Please design the seal between a toilet fill valve and the tank floor. It sits inside the tank, round the valve's threaded shank, and must stay on the shank while a householder lowers the valve into place.

Take the flange's underside as datum. The shank below it is 23.7 mm over its 15/16-14 thread. The flange is 42 mm across, with one flat 17 mm from the axis, and its underside rises 0.3 mm towards the rim. The hole in the pottery may be anywhere from 27 to 32 mm, and its edge is rough. A hand-tightened nut below the floor pulls the flange down with about 0.4 kN.

It holds back less than 0.3 m of water at 5 to 45 °C for ten years. Yearly need: 300,000.

One washer has to fit every hole from 27 to 32 mm, so it seals on a cone instead of a flat face. The cone runs from 40 mm across near the top to 26 mm at the tip, 9.5 mm down. Those are sizes as moulded: stretched over the shank, the tip grows to about 26.7 mm. A 27 mm hole then meets the cone about 9.2 mm below the flange and a 32 mm hole about 6.2 mm below. The tip enters the smallest hole with little more than 0.1 mm a side, and the cone centres the shank as the nut draws it in.

EPDM suits years in water and yields to rough pottery. The bore is 22.9 mm, so it stretches 0.8 mm over the thread and stays put during fitting. The top rises 0.25 mm at the rim to follow the flange.

It is compression moulded, with the parting line at the outer rim, clear of the cone that seals.

The part in CadQuery (millimetres):

```python
"""Cone washer. Grips the shank by stretch; its top is z = 0."""

import cadquery as cq

SOFT_FIT = 0.3  # a side, where rubber grips
THREAD_R = 11.85
WASHER_R, WASHER_TIP_R, WASHER_H = 20, 13, 9.5

bore = THREAD_R - SOFT_FIT - 0.1
washer = (
    cq.Workplane("XZ")
    .polyline([
        (bore, 0),
        (WASHER_R, 0.25),
        (WASHER_R, -1.2),
        (WASHER_TIP_R, -WASHER_H),
        (bore, -WASHER_H),
    ])
    .close()
    .revolve(360, (0, 0, 0), (0, 1, 0))
)

result = washer
```
